This is the fixed foot of a six-axis robot arm, between a pedestal and the first joint. Heights are from the pedestal's face, angles about the arm's upright axis, with the front at 270°.

- The pedestal has four M8 threads on Ø136 at 45°, 135° and so on, and two Ø6 dowels on Ø136 at 0° and 180°, standing 7 high.
- The joint's socket has its mouth at 56. It is Ø102 and 11 deep, with eight M4 radial screws at half depth, the first at 22.5°. Two Ø5 pins, 7 above the mouth at 0° and 135°, reach in to a radius of 45.2.
- A supply connector with an M20 thread and a Ø26 collar enters level at the back, 30 high. Its Ø7 cable turns up the axis on a 24 mm radius.
- A fitter must reach the cable from the front, through an opening with a sealed cover held by M3 screws.
- The joint applies up to 204 N m in any direction.
- Shop dust, IP54.

At 300 a year a casting pattern would save little on a piece that is machined nearly all over, so it is milled from 6061-T6 and painted, with its fits masked.

The flange is Ø152 and 12 thick. When the arm tips with 204 N m, two M8 screws 96 mm from the other pair take about 1.1 kN each. The dowels take the same torque about the axis as 1.5 kN.

The Ø120 body is hollowed from below to Ø104, which gives the cable its bend and leaves an 8 mm wall and roof. The spigot above is Ø101.9 with an 88 mm bore. It has eight M4 threads, and two slots for the pins.

At the front a box 78 wide brings a flat face out to 80 mm from the axis. It has a 48 × 28 window, a recess 1.4 deep for a foam gasket and four M3 threads. At the back a Ø28 spot face seats the connector.

The part in build123d (millimetres):

```python
"""Base."""

import math
from functools import cache
from build123d import *

BASE_H, BASE_FLANGE_D, BASE_FLANGE_T = 56, 152, 12
BASE_PCD = 136
BASE_BOLT = 8
BASE_DOWEL = 6
BASE_ROOM = 104
BASE_ROOF = 8
BOX_W, BOX_H, BOX_FACE, BOX_BLEND = 78, 52, 80, 12
NAME_SCREWS = (60, 34)
WINDOW_W, WINDOW_H, WINDOW_R, NAME_THREAD_L, INLET_THREAD, INLET_FACE, INLET_SPOT = 48, 28, 7, 8, 20, 58, 28
FOAM_GAP = 1.4
FOAM_W = 2.5
LEAD_IN = 0.5
BOARD_T = 1.6
SPIGOT_PLAY = 0.1
DOWEL_PLAY = 0.02
SPACER_T = 2
BRAKE_SUNK = 1
SET_SCREW = 3
HEAD_LIP = 0.7
OUT_RING_T = 4.5


class Joint:
    """The sizes of a joint. Z runs from the output flange's face toward the cap; the stub points along X."""

    def __init__(j, name, of):
        j.name = name
        # Housing and cap
        j.body_d, j.front, j.top, j.nose = of(120, 84), of(18, 15), of(162, 135), of(2, 1)
        j.stub_d, j.stub_x, j.stub_z = of(112, 78), of(64, 50), of(82, 60)
        j.seam, j.cap_edge = of(128, 92), of(13, 12)
        j.wall, j.cap_wall = of(4.5, 4), of(3, 2.6)
        j.cap_pcd, j.cap_screw, j.cap_screw_l, j.cap_seat = of(107, 72.6), of(3, 2.5), of(10, 8), of(2.8, 2.4)
        j.lug_d, j.lug_l = of(12, 10), of(17, 15)
        # Rim and band at every joint between links
        j.rim_d, j.socket_l = of(114, 81), of(11, 9)
        j.band_groove, j.band_t = of(1.5, 1.2), of(1.8, 1.5)  # the band is stretched into its groove
        j.spigot_d, j.spigot_bore = of(102, 70), of(88, 58)
        j.rim_screws, j.rim_screw, j.rim_screw_l = of(8, 6), of(4, 3), 10
        j.band_seat, j.spigot_l = j.rim_d - 2 * j.band_groove, j.socket_l - 0.5
        # Two pins, unevenly spaced, let a rim go together one way only, and take its torque
        j.rim_pin, j.rim_pin_l, j.rim_pin_z, j.rim_pin_angles = of(5, 4), of(10, 8), of(7, 5.8), (0, of(135, 120))
        j.slot_floor = j.rim_pin_z - j.rim_pin / 2 - 0.3
        # Output flange, its seal and its dowel
        j.face, j.skirt_d, j.skirt_bore, j.seal_d, j.seal_w = of(17, 14), of(95, 70), of(89, 64.5), of(110, 80), of(6, 5)
        j.out_d, j.out_pilot, j.out_pcd, j.out_w = of(77, 45), of(30, 20), of(48, 32), of(15, 11)
        j.out_screws, j.out_screw, j.out_screw_l = of(8, 6), of(8, 5), of(20, 12)
        j.out_dowel, j.out_dowel_l, j.out_dowel_pcd = of(5, 3), of(10, 8), of(58, 38)
        # Strain wave gear unit with the mounting sizes of size 25 or 17; the large one has the wide output bearing
        j.gear_size, j.gear_body, j.gear_d, j.gear_pilot, j.cup_d = of(25, 17), of(86, 63), of(107, 79), of(67, 48), of(62, 43)
        j.gear_seat, j.gear_z, j.gear_end, j.pilot_l, j.bore = of(31, 37), of(48, 37), of(58, 45), of(3, 2.5), of(108, 79.4)
        j.roller_z, j.race_end, j.tilt_nm, j.o_ring = of(37, 19.5), of(43, 25), of(240, 64), j.gear_pilot + 3
        j.gear_pcd, j.gear_screws, j.gear_screw, j.gear_screw_l = of(96, 71), of(10, 8), of(5, 4), of(45, 22)
        j.tie_screw, j.tie_screw_l = 3, of(16, 12)
        j.gear_dowel, j.gear_dowel_l, j.gear_dowel_in, j.gear_dowel_angle = of(5, 4), of(22, 18), of(8, 6), of(72, 90)
        j.flange_t, j.ledge_t = of(5, 4), of(10, 7)
        j.case_z = j.gear_end + j.flange_t
        j.ledge = j.case_z + j.flange_t
        # Rotor shaft, its bearings (bore, outside, width) and the centre tube
        j.hub_z, j.hub_d, j.hub_t, j.hub_pilot = of(57, 44.5), of(44, 30), of(5, 4), of(29, 19)
        j.hub_pcd, j.hub_screws, j.small_screw = of(35, 23.5), of(4, 3), of(3, 2.5)
        j.front_bearing, j.front_name, j.front_z = of((30, 42, 7), (17, 26, 5)), of(6806, 6803), of(64.5, 50.5)
        j.rear_bearing, j.rear_name, j.rear_z = of((25, 37, 7), (15, 24, 5)), of(6805, 6802), of(103, 79)
        j.spring_strip, j.spring_free = of(0.3, 0.25), of(2.5, 1.8)  # of the wave spring behind the rear bearing
        j.tube_bearing, j.tube_name = of((20, 27, 4), (12, 18, 4)), of(6704, 6701)
        j.shaft_bore, j.tube_d, j.tube_wall, j.tube_seal = of(21, 12.6), of(20, 12), of(1.5, 1), of((26, 4), (16, 3))
        # The front bearing is held both ways: its outer ring between a lip and a retainer, its inner ring between a shoulder and a spacer with a DIN 471 circlip
        j.front_end, j.lip_bore, j.retainer_d, j.retainer_pcd = j.front_z + j.front_bearing[2], of(39.4, 24.2), of(58, 43), of(52, 37)
        j.clip_groove, j.clip_t, j.clip_w, j.clip_lug, j.clip_eye = of(28.6, 16.2), of(1.5, 1), of(3.5, 2.3), of(5, 3.8), of(2, 1.7)
        j.clip_z, j.plate_end = j.front_end + SPACER_T, j.front_z + 5
        # Frameless motor and its case
        j.stator_d, j.rotor_d, j.stator_z, j.stator_end = of(76, 50), of(46, 28), of(73, 57), of(102, 78)
        j.case_d, j.case_end, j.stator_seat = of(86, 59), of(113, 87), j.stator_d - of(0.1, 0.08)  # still tight when 80 K warmer
        j.case_pilot = j.case_d - of(0.12, 0.1)  # turned small by what the shrunk-in stator swells it
        # Brake, whose disc floats on the square of a keyed hub
        j.brake_d, j.brake_z, j.brake_end, j.brake_pcd, j.brake_screw_l = of(60, 42), j.case_end - BRAKE_SUNK, of(128, 99), of(51, 35.5), of(35, 30)
        j.brake_hub, j.hub_square, j.key_w, j.key_z = of(31, 20.6), of(28, 18), of(4, 3), j.brake_end - 5
        # Encoders and drive board
        j.ring_d, j.ring_t, j.ring_z = of(38, 26), of(2.5, 2), j.brake_end + SET_SCREW + 0.6
        j.shaft_end = j.ring_z + j.ring_t
        j.head_z = j.shaft_end + 1
        j.head_end = j.head_z + HEAD_LIP + j.tube_bearing[2]
        j.tube_end = j.head_end + 0.6 + OUT_RING_T
        j.post_pcd, j.post_l, j.post_af = of(77, 50), 35, of(5.5, 4.5)
        j.board_z, j.board_d, j.board_hole, j.board_flat = j.case_end + j.post_l, of(85, 58), of(30, 17), of(30, 20)
        # Leads and their sockets (across, long, high)
        j.bus_d, j.bend, j.bus_lean, j.bus_socket = of(7, 5), of(21, 15), of(2, 1.5), of((18, 11, 7.4), (13, 8, 6))
        j.lead_r, j.lead_d, j.lead_hole, j.motor_socket = of(34.5, 24), of(4.5, 2.5), of(6, 4), of((13, 6, 7), (9, 4.6, 6))
        j.pin_pitch, j.pin_hole, j.bus_pitch, j.bus_hole = of(4.4, 3), of(1.8, 1.2), of(11, 8.4), of(2.6, 1.8)
        j.bus_z = j.board_z + BOARD_T + of(4, 3.6)
        # Ratings: N m at the joint (the motor's through 100:1 at 80 %, within the gear's limits), degrees a second, watts, N m of the brake
        j.rated, j.peak, j.speed, j.watts, j.brake_nm = of(140, 31), of(204, 70), of(225, 250), of(700, 170), of(2.4, 0.6)
        j.amps, j.peak_amps, j.bus_amps, j.plug_amps = of(16, 4.2), of(23, 9.5), of(45, 15), of(25, 10)  # the motor's, and those of bus and motor plugs
        j.grams = dict(spline=of(400, 180), bearing=of(400, 110), output=of(400, 105), cup=of(70, 25), wave=of(130, 50), stator=of(480, 150),
                       rotor=of(150, 42), brake=of(250, 95), disc=of(15, 6), hub=of(22, 12), ring=of(10, 4), out_ring=of(28, 14), head=of(40, 20))


LARGE = Joint("Large", lambda large, small: large)
PITCH = {2.5: 0.45, 3: 0.5, 4: 0.7, 5: 0.8, 6: 1, 8: 1.25, 10: 1.5, 12: 1.75, 16: 1.5, 20: 1.5}
CLEAR = {2.5: 2.9, 3: 3.4, 4: 4.5, 5: 5.5, 6: 6.6, 8: 9, 10: 11, 12: 13.5}
AIR = 0.2  # a hole starts this far above its face
DOWN = (Align.CENTER, Align.CENTER, Align.MAX)


def tan(degrees):
    return math.tan(math.radians(degrees))


def polar(radius, degrees, z=0):
    return Vector(radius * math.cos(math.radians(degrees)), radius * math.sin(math.radians(degrees)), z)


def chamfered(points):
    """A turned outline (diameter, z), in which a third number breaks that corner."""
    out = []
    for k, (d, z, *size) in enumerate(points):
        here = Vector(d / 2, z)
        for other in (points[k - 1], points[(k + 1) % len(points)]) if size else ():
            corner = here + (Vector(other[0] / 2, other[1]) - here).normalized() * size[0]
            out.append((2 * corner.X, corner.Y))
        if not size:
            out.append((d, z))
    return out


def half_section(points):
    """The sketch of a turned outline, to be revolved about Z."""
    with BuildSketch(Plane.XZ) as section:
        Polygon(*[(d / 2, z) for d, z in chamfered(points)], align=None)
    return section.sketch


def on_circle(pcd, count, z=0, start=0, down=False):
    """Places on a bolt circle; their Z points out of the face, which looks up or down."""
    return [Pos(polar(pcd / 2, start + 360 * k / count, z)) * Rot(180 * down, 0, 0) for k in range(count)]


def on_side(d, z, angle):
    """A place on a round face, with its Z pointing outward."""
    return Rot(0, 0, angle) * Pos(d / 2, 0, z) * Rot(0, 90, 0)


def on_corners(length, width, z=0):
    return [Pos(x * length / 2, y * width / 2, z) for x in (-1, 1) for y in (-1, 1)]


def drill(places, d, depth):
    with Locations(*[place * Pos(0, 0, AIR) for place in places]):
        Cylinder(d / 2, depth + AIR, align=DOWN, mode=Mode.SUBTRACT)


def core_d(thread):
    return round(thread - PITCH[thread] + 0.001, 2 if thread < 3 else 1)


def core_depth(thread, depth):
    return depth + 2.5 * PITCH[thread]


def pointed(places, d, depth):
    """Blind holes that end in the drill's point."""
    drill(places, d, depth)
    with Locations(*[place * Pos(0, 0, -depth) for place in places]):
        Cone(0, d / 2, d / 2 / tan(59), align=DOWN, mode=Mode.SUBTRACT)


def tap(places, thread, depth):
    drill(places, thread, depth)
    pointed(places, core_d(thread), core_depth(thread, depth))


def rim_places(j, d, z=0):
    """The radial screws that join a socket to a spigot."""
    return [on_side(d, z + j.socket_l / 2, (k + 0.5) * 360 / j.rim_screws) for k in range(j.rim_screws)]


def pin_slot(j, angle):
    """The slot in a spigot's end that takes a pin."""
    with BuildSketch() as slot, Locations(Rot(0, 0, angle)):
        SlotCenterPoint(((j.spigot_d + j.spigot_bore) / 4 + 1, 0), (j.spigot_bore / 2 - 1, 0), j.rim_pin + DOWEL_PLAY)
    return slot.sketch


def pin_slots(j, at=Pos()):
    for angle in j.rim_pin_angles:
        extrude(at * Pos(0, 0, j.slot_floor) * pin_slot(j, angle), j.socket_l, mode=Mode.SUBTRACT)


def spigot_relief(j):
    """What is cut away round a spigot that stands on z = 0."""
    d, far = j.spigot_d - SPIGOT_PLAY, j.body_d + 6
    return half_section([(d, 0), (far, 0), (far, 40), (0, 40), (0, j.spigot_l), (d, j.spigot_l, LEAD_IN)])


def spigot_threads(j, at=Pos()):
    drill([at * place for place in rim_places(j, j.spigot_d)], j.rim_screw, (j.spigot_d - j.spigot_bore) / 2 + 1)


def gasket_recess(length, width, radius):
    with BuildSketch() as recess:
        RectangleRounded(length + 2 * FOAM_W, width + 2 * FOAM_W, radius + FOAM_W)
    return recess.sketch


WINDOW = (WINDOW_W, WINDOW_H, WINDOW_R)
NAME_PLACE = Pos(0, -BOX_FACE, BOX_H / 2 - BASE_H) * Rot(90, 0, 0)
INLET_PLACE = on_side(2 * INLET_FACE, -BASE_H / 2 + 2, 90)


def base_outline(d):
    """The round body or flange with the box on its front."""
    with BuildSketch() as outline:
        Circle(d / 2)
        with Locations((0, -BOX_FACE / 2)):
            RectangleRounded(BOX_W, BOX_FACE, 4)
        fillet([v for v in outline.vertices() if abs(abs(v.X) - BOX_W / 2) < 0.01 and abs(math.hypot(v.X, v.Y) - d / 2) < 0.01], BOX_BLEND)
    return outline.sketch


@cache
def make_base():
    """Its spigot stands on z = 0."""
    j = LARGE
    with BuildPart() as base:
        extrude(Pos(0, 0, -BASE_H) * base_outline(BASE_FLANGE_D), BASE_FLANGE_T)
        extrude(Pos(0, 0, -BASE_H) * base_outline(j.body_d), BOX_H)
        revolve(half_section([(0, -BASE_H), (j.body_d, -BASE_H), (j.body_d, 0, j.nose), (j.spigot_d, 0), (j.spigot_d, j.spigot_l), (0, j.spigot_l)]), Axis.Z)
        revolve(spigot_relief(j), Axis.Z, mode=Mode.SUBTRACT)
        drill([Pos(0, 0, j.spigot_l)], j.spigot_bore, BASE_H)
        drill([Pos(0, 0, -BASE_H) * Rot(180, 0, 0)], BASE_ROOM, BASE_H - BASE_ROOF)
        spigot_threads(j)
        pin_slots(j)
        drill(on_circle(BASE_PCD, 4, BASE_FLANGE_T - BASE_H, 45), CLEAR[BASE_BOLT], BASE_FLANGE_T)
        drill(on_circle(BASE_PCD, 2, BASE_FLANGE_T - BASE_H), BASE_DOWEL + 0.03, BASE_FLANGE_T)
        with BuildSketch(Plane(NAME_PLACE)):  # service window
            RectangleRounded(WINDOW_W, WINDOW_H, WINDOW_R)
        extrude(amount=-BOX_FACE / 2, mode=Mode.SUBTRACT)
        extrude(Plane(NAME_PLACE) * gasket_recess(*WINDOW), -FOAM_GAP, mode=Mode.SUBTRACT)
        tap([NAME_PLACE * place for place in on_corners(*NAME_SCREWS)], 3, NAME_THREAD_L)
        drill([INLET_PLACE * Pos(0, 0, 5)], INLET_SPOT, 5)
        drill([INLET_PLACE], INLET_THREAD, 12)
    return base.part


result = make_base()
```
